In a ground drone that steers by bending in the middle, this lever turns the knuckle between the two halves. Seen from above, with the steering axis as datum, a 30 mm pin clamps it on the axis, a 104 mm wide upright plate is welded to it 48 mm behind, and the pin of a 4 kN actuator sits 110 mm to the right, running in a 12 x 14 x 12 mm bush inside a fork with a 13 mm slot. The actuator's brake slips only at 6 kN, the lever swings 36.5° each way in mud and wet, and 200 a year are needed.

The bush is 12 mm long and the fork's slot 13 mm wide, so the plate is 12 mm thick. That leaves 0.5 mm on each side. Strength then comes easily: the worst load of 6 kN makes 6,000 × 110 = 660 Nm at the 104 mm weld, or 660,000 / (12 × 104² / 6) = 31 MPa. S355 has a wide margin.

The outline is a belt round three things: the full width of the back plate, a 35 mm radius round the steering pin and a 16 mm radius round the actuator's pin. The sides run straight between them, so the lever deepens toward its root as the bending grows.

It is laser-cut. The 30 mm bore and the 14 mm bush seat are finished after welding, because the heat would pull them out of place.

The part in CadQuery (millimetres):

```python
"""Steering arm. The knuckle's upper ear."""

import math
import cadquery as cq

PLATE_T = 12
PIVOT_BEARING = (30, 47, 18)
EAR_R = 35
STEER_ARM = 110
STEER_ARM_R = 16
BACK_Y = 48
BACK_W = 104
ROD_BUSH_D = 14


def belt(circles):
    """The outline of a belt laid anticlockwise round circles (x, y, radius)."""
    spans = []
    for (x0, y0, r0), (x1, y1, r1) in zip(circles, circles[1:] + circles[:1]):
        turn = math.atan2(y1 - y0, x1 - x0) - math.acos((r0 - r1) / math.hypot(x1 - x0, y1 - y0))
        ux, uy = math.cos(turn), math.sin(turn)
        spans.append(((x0 + ux * r0, y0 + uy * r0), (x1 + ux * r1, y1 + uy * r1)))
    outline = cq.Workplane("XY").moveTo(*spans[0][0])
    for (_, b), (c, _) in zip(spans, spans[1:] + spans[:1]):
        outline = outline.lineTo(*b)
        if math.dist(b, c) > 1e-6:
            outline = outline.tangentArcPoint(c, relative=False)
    return outline.close()


def ear(outline):
    return (
        belt(outline)
        .extrude(PLATE_T)
        .faces(">Z")
        .workplane(origin=(0, 0, PLATE_T))
        .hole(PIVOT_BEARING[0])
    )


arm = (
    ear([(-BACK_W / 2, -BACK_Y, 0), (BACK_W / 2, -BACK_Y, 0), (STEER_ARM, 0, STEER_ARM_R), (0, 0, EAR_R)])
    .faces(">Z")
    .workplane(origin=(STEER_ARM, 0, PLATE_T))
    .hole(ROD_BUSH_D)
)

result = arm
```
